A pushrod in a drumming sculpture carries a pivot pin at each end, held on one side only. We need the piece that anchors the pin in the plastic rod.

The rod's eye has a 6 mm bore, 5.6 mm deep from its face; beyond that an M3 lock nut sits in a pocket. The pin is a shoulder screw with a shoulder of 3.96 × 12 mm and an M3 thread 7 mm long. Next to the eye runs a link with a bush 6.7 mm long plus a 0.6 mm flange, which needs 0.2 mm of end play between the screw's head and your part.

The link loads the pin with 55 N at each blow, 15 times a second, and with 160 N if the drive stalls with the head up, at the middle of its bush. The nut's clamping force must not rest on plastic. It works outdoors. Eight a year.

The load sits about 4.2 mm beyond the sleeve's face. At 160 N that is 670 N mm. If the shoulder merely stood on the face, the M3 thread root would carry it at about 500 MPa and yield. So the shoulder goes 4.5 mm deep into a 4 mm bore, and the full 3.96 mm pin takes the bending at about 110 MPa.

The depth follows from the screw: 12 mm less the bush, its flange and the end play. The shoulder stands on a floor 1.7 mm thick with a 3.1 mm hole, and the nut pulls against the other side of that floor, steel on steel.

Stainless 303 turns cleanly and does not rust. The outside is 5.94 mm, for bonding, with a shallow groove that keys the adhesive. An 8 mm flange rests on the eye's face and gives the link's bush a hard surface to run against.

The part in CadQuery (millimetres):

```python
"""Pin sleeve. Its bore pilots the shoulder of a 4 mm shoulder screw, which stands on its floor."""

import cadquery as cq

PIN_D = 4
ROD_PIN = 12
BUSH_D = 6
BUSH_PLAY = 0.06
BUSH_LEAD = 0.3
BUSH_EDGE = 0.15
FLANGE_D = 8
FLANGE_T = 0.6
BUSH_RING = (0.8, 0.8, 0.15)  # from the flange, width and depth of a groove that keys the adhesive
LONG_BUSH_L = 6.7
ROD_PLAY = 0.2
SLEEVE_HOLE = 3.1  # the pin stands in a steel sleeve of the pushrod, and its nut clamps only steel
SLEEVE_PILOT = ROD_PIN - LONG_BUSH_L - FLANGE_T - ROD_PLAY
ROD_T = 9
NUT_SUNK = 3.4
SLEEVE_L = ROD_T - NUT_SUNK


r, outer, flange, floor, hole = PIN_D / 2, (BUSH_D - BUSH_PLAY) / 2, FLANGE_D / 2, FLANGE_T - SLEEVE_PILOT, SLEEVE_HOLE / 2
ring_top, ring_bottom, ring_r = -BUSH_RING[0], -BUSH_RING[0] - BUSH_RING[1], outer - BUSH_RING[2]
sleeve = (
    cq.Workplane("XZ")
    .polyline([(hole, floor), (r, floor), (r, FLANGE_T - BUSH_LEAD), (r + BUSH_LEAD, FLANGE_T), (flange, FLANGE_T), (flange, 0), (outer, 0),
               (outer, ring_top), (ring_r, ring_top), (ring_r, ring_bottom), (outer, ring_bottom),
               (outer, BUSH_EDGE - SLEEVE_L), (outer - BUSH_EDGE, -SLEEVE_L), (hole, -SLEEVE_L)])
    .close()
    .revolve(360, (0, 0, 0), (0, 1, 0))
)

result = sleeve
```
